Background: the hollow shaft of an upright vacuum pump turns at 24,000 rpm, clockwise from above. Its bearings live on oil from a sump below. One part at the shaft's foot has to lift that oil and also clamp the lower bearing. Depths are from the lower face of the bearing's inner ring.
- Shaft: ground Ø17 to 6 mm, M16x1.5 right-hand thread from 9 to 22 mm, where it ends with an open 7 mm oil bore.
- Bearing inner ring: Ø17 to Ø22.8.
- Fixed bearing holder: Ø35 bore, ends at 4 mm.
- Oil surface at 40 mm, sump floor at 72 mm. The inlet must be at least 10 mm under the surface.
- The running set is balanced at this end with small M4 set screws.
- It must run true, and be tightened with a spanner.

One turned stainless piece does all four jobs: nut, pump, balancing plane and spanner hold.

A thread alone doesn't centre well enough at this speed. So a plain bore 7 mm deep fits the ground Ø17 seat with 0.005 mm of play a side, and the M16 thread only pulls. The oil's drag on the right-hand thread tightens it.

Below the thread the outside tapers from Ø22 to Ø5 at 60 mm, so little metal stirs the oil. The tip is 20 mm under the surface. Its mouth is 2.5 mm and meters the flow. The bore then steps up to 4.5 and 7 mm. Spinning presses the oil outward, and the widening bore turns that into a climb.

A Ø40 flange, 8 mm thick, starts 3 mm below the bearing holder and stays clear of the oil. It has six holes for M4 balance screws at 15.5 mm radius. Two flats, 19 mm apart, take the spanner; they leave 1.5 mm over the thread, so the tightening torque has to be limited.

The part in CadQuery (millimetres):

```python
"""Oil pickup. Locks the lower bearing and, through it, a sleeve and the motor's magnet, which sit above it on the shaft.
It centres on the bearing's seat. Its flange is the lower
balancing plane. Its bore widens upward, so that spinning lifts the oil."""

import cadquery as cq

SNUG = 0.005
EDGE = 0.5
LOWER_BORE = 8.5  # radius
TAIL_R = 8
OIL_BORE = 7
PICKUP_R, PICKUP_L, PICKUP_NUT, PICKUP_TIP_R, PICKUP_AF, PICKUP_FLATS = 11, 60, 27, 2.5, 19, (-26, -16)
PICKUP_PILOT, PICKUP_TAPPED, TRIM_R, TRIM_TOP, TRIM_T = 7, 25, 20, -7, 8
PICKUP_BORES = [(14.5, 28), (OIL_BORE, 44), (4.5, 53), (2.5, PICKUP_L)]  # the mouth meters the oil
TRIM_HOLE_SIZE, TRIM_HOLE_COUNT, TRIM_HOLE_RADIUS = 4, 6, 15.5


def top(z):
    return cq.Workplane("XY", origin=(0, 0, z))


def sink(body, radius, depth):
    """A round hole into the top face."""
    return body.cut(top(0).circle(radius).extrude(-depth))


low, high = PICKUP_FLATS
pickup = (
    cq.Workplane("XZ")
    .polyline([(0, -PICKUP_L), (PICKUP_TIP_R, -PICKUP_L), (PICKUP_R, -PICKUP_NUT), (PICKUP_R, 0), (0, 0)])
    .close()
    .revolve(360, (0, 0, 0), (0, 1, 0))
    .faces(">Z")
    .edges()
    .chamfer(EDGE)
)

flange = top(TRIM_TOP).circle(TRIM_R).extrude(-TRIM_T)
trim_holes = (
    top(TRIM_TOP)
    .polarArray(TRIM_HOLE_RADIUS, 0, 360, TRIM_HOLE_COUNT)
    .circle(TRIM_HOLE_SIZE / 2)
    .extrude(-TRIM_T)
)
pickup = pickup.union(flange).cut(trim_holes)

pickup = sink(pickup, LOWER_BORE + SNUG, PICKUP_PILOT)
pickup = sink(pickup, TAIL_R, PICKUP_TAPPED)
for d, depth in PICKUP_BORES:
    pickup = sink(pickup, d / 2, depth)

x = (PICKUP_AF + PICKUP_R) / 2
flats = top(low).pushPoints([(x, 0), (-x, 0)]).rect(PICKUP_R, 2 * PICKUP_R).extrude(high - low)
pickup = pickup.cut(flats)

result = pickup
```
